Two of these hold each chain sheave under the head of a forklift's lifting mast.

- Datum: the sheave's axis.
- Head: a 30 mm steel plate, its underside 93 above the axis, reaching 57 in front and 54 behind. It can be welded to.
- Pin: 40 mm, through both cheeks, which stand 48 apart. It is pushed in from outside and must come out to change the sheave.
- Load: the chain pulls down on both sides of the sheave. With the payload shifted to one side, each cheek carries 23 kN downward.
- With the mast lowered, a cylinder's top stops 45 below the axis.
- The pins must lie square to the chains.
- Quantity: 160 a year.

The chain pulls the pin down while the head above is pushed up, so the cheek is a hanger in tension. A flat plate welded under the head is the simplest form: S355, 20 thick and 70 wide, laser-cut.

Beside the 40.1 mm bore 30 mm of width remains, and 23 kN over 30 x 20 mm gives 38 MPa. The lower end is a half round of R35 about the axis, which leaves 15 mm of steel under the pin. With the mast down that end stays 10 mm above the cylinder. A deeper end would be stronger but would use up that gap.

The bore is finished after welding, in one pass through the cheeks. Bored beforehand, the holes would shift with the weld and the pin would sit askew. The 0.1 mm of play lets the pin slide out by hand.

CAD program (FreeCAD, mm):

```python
"""Cheek."""

import FreeCAD as App
import Part
from FreeCAD import Vector

INNER_Z = (273, 2185)
HEAD_T = 30
HEAD_Z = INNER_Z[1] - HEAD_T
SHEAVE_Z = 2062
CHEEK_T = 20
SHEAVE_BORE = 40
CHEEK_BORE = SHEAVE_BORE + 0.1

y = -CHEEK_T / 2
top = HEAD_Z - SHEAVE_Z
outline = Part.Wire([
    Part.LineSegment(Vector(-35, y, top), Vector(-35, y, 0)).toShape(),
    Part.Arc(Vector(-35, y, 0), Vector(0, y, -35), Vector(35, y, 0)).toShape(),
    Part.LineSegment(Vector(35, y, 0), Vector(35, y, top)).toShape(),
    Part.LineSegment(Vector(35, y, top), Vector(-35, y, top)).toShape(),
])
cheek = Part.Face(outline).extrude(Vector(0, CHEEK_T, 0))
hole = Part.makeCylinder(CHEEK_BORE / 2, 2 * CHEEK_T, Vector(0, -CHEEK_T, 0), Vector(0, 1, 0))
cheek = cheek.cut(hole)

result = cheek
Part.show(result)
```
